The live heater terminals on a round furnace are guarded by a tall box. This part is the plain side wall, the one that takes the door latches; 40 a year.

Measure from the furnace axis. The shell's outside radius is 950. The wall stands parallel to the box's centreline with its outer face 105 from it, and is fixed to the shell. Two doors close against its front edge, which must lie in a plane 1,127 from the axis. Together they cover heights from 70 to 1,900 above the pit floor. Four small latches and two switch plates are fixed to the wall. End plates join it at top and bottom, and a tie at mid-height.

Someone may lean on the free edge with 300 N, spread over about 300 of its length.

Leaning decides the thickness. The wall stands 182 out from the shell, so 300 N gives 55 N m at the weld. Over 300 of length, 3 mm plate sees 55,000 / (300 × 3² / 6) = 122 MPa, which S235 takes. At 1.5 mm it would be four times that, and the wall would fold.

The piece is a flat rectangle, 182.5 × 1,830. The square rear edge meets the curved shell within 0.3 mm across the plate's thickness, so it needs no bevel before welding. The front edge stays plain, as a straight seat for the doors' seals.

There are no holes: latches and switch plates are welded on. It is profile-cut, and painted with the body after welding.

CAD program (CadQuery, mm):

```python
"""Box side.

x = 0 is the rear edge, 944.5 from the furnace axis, and x points outward.
y = 0 is the middle of the thickness, 103.5 from the box's centreline.
z = 0 is the lower end, 70 above the pit floor.
"""

from math import sqrt
import cadquery as cq

SHELL_R = 950
BOX_W = 210
BOX_R = 1127
BOX_H = 1830
BOX_T = 3


def leg(r, v):
    """How far a circle of radius r reaches at v from its middle."""
    return sqrt(r * r - v * v)


BOX_ROOT = leg(SHELL_R, BOX_W / 2 - BOX_T)

result = cq.Workplane("XY").box(
    BOX_R - BOX_ROOT, BOX_T, BOX_H, centered=(False, True, False)
)
```
